- Closes the end of a large robot joint over its driver board, and passes the board's heat to the air.
- Datum: the middle of the housing's rim, on the joint's axis.
- The rim is a ring 148 mm outside and 8 mm wide, tilted by 7°. It has three M3 threads, 8 mm deep and parallel to the axis, on a 140 mm circle at 10°, 130° and 250° from its high side.
- A rubber gasket on the rim is squeezed to 0.8 mm.
- Cable lugs on the board reach 17.5 mm above the datum.
- An aluminium block, 42 × 15 × 10 mm, brings the heat up. Its foot stands 8 mm above the datum, centred 29.5 mm off the axis. It is bonded to this part.
- Rain, dust, and hands nearby.
- 100 a year, opened for service.

Heat rules out plastic, so the cap is 6061, turned from bar. The block's height puts the inner face 18 mm above the datum, which also clears the cable lugs by 0.5 mm.

The top is 2.5 mm thick across the middle, thin enough to save weight and enough to spread the heat outward. The 8 mm skirt matches the housing's rim, so the gasket is pressed all round. After turning, the skirt's edge is milled at 7° on an angle plate. It ends up about 12 mm high on one side and 30 mm on the other.

Three M3 screws go down through the skirt in 6 mm counterbores. Each clamps 3.7 mm of metal whatever the skirt's height there, so one screw length serves all three: M3 × 12, which puts 7.5 mm of screw into the housing's 8 mm threads.

A 7 mm bevel takes the sharp corner off the outer edge, where hands may touch it.

This bevel sets how deep the screws' seats lie. With seats 9 mm above the housing's rim, it would cut into the one near the high side: the screw's hole would break out through it, a quarter of the seat would be missing, and the head's edge would stand 3 mm out of the bevel. So all three seats lie 4.5 mm above the rim (`CAP_GRIP`). There the seat is whole, and the head's edge stays 0.2 mm under the bevel.

The model, in FreeCAD:

```python
"""Shoulder cap. The brief's datum lies at z = 141, and x points to the rim's high side."""

import math

import FreeCAD as App
import Part
from FreeCAD import Vector

Z = Vector(0, 0, 1)
CLEAR = {2.5: 2.9, 3: 3.4, 4: 4.5, 5: 5.5, 6: 6.6, 8: 9, 10: 11, 12: 13.5}


def cos(degrees):
    return math.cos(math.radians(degrees))


def sin(degrees):
    return math.sin(math.radians(degrees))


def tan(degrees):
    return math.tan(math.radians(degrees))


def ring(pcd, count, z, start=0):
    """Places on a bolt circle about z."""
    return [Vector(pcd / 2 * cos(a), pcd / 2 * sin(a), z) for a in (start + k * 360 / count for k in range(count))]


def drill(shape, places, d, depth):
    return shape.cut([Part.makeCylinder(d / 2, depth, p - Z * depth) for p in places])


def turned(section):
    """Revolves a half section of (radius, z) corners about z."""
    points = [Vector(r, 0, z) for r, z in section]
    face = Part.Face(Part.makePolygon(points + points[:1]))
    return face.revolve(Vector(0, 0, 0), Z, 360)


CAP_SLANT = 7
CAP_GAP = 0.8
CAP_GRIP = 4.5  # from the housing's rim to the screws' seats: low enough to sink the heads under the bevel
d, wall, top, end = 148, 8, 141, 163
bevel, cap_m = 7, 3
CAP_DISH = 1.5
CAP_T = 4


def below_slant(lift=0):
    """The space under the slanted rim, or under a plane so far above it."""
    box = Part.makeBox(200, 200, 60, Vector(-100, -100, lift - 60))
    place = App.Placement(Vector(0, 0, top), App.Rotation(Vector(0, 1, 0), -CAP_SLANT))
    return box.transformed(place.toMatrix())


def cap_screws(lift):
    """On the housing's slanted rim, or so far above it."""
    return [p + Z * (p.x * tan(CAP_SLANT) + lift) for p in ring(d - wall, 3, top, start=10)]


def cap_section(low):
    r = d / 2
    return [
        (r - wall, low),
        (r, low),
        (r, end - bevel),
        (r - bevel, end),
        (r - 1.8 * bevel, end),
        (r - 2.3 * bevel, end - CAP_DISH),
        (0, end - CAP_DISH),
        (0, end - CAP_T),
        (r - wall, end - CAP_T),
    ]


part = turned(cap_section(top - 20))
part = part.cut(below_slant(CAP_GAP))
part = drill(part, cap_screws(CAP_GRIP + 50), 2 * cap_m, 50)
part = drill(part, cap_screws(CAP_GRIP), CLEAR[cap_m], 20)

result = part
Part.show(result)
```
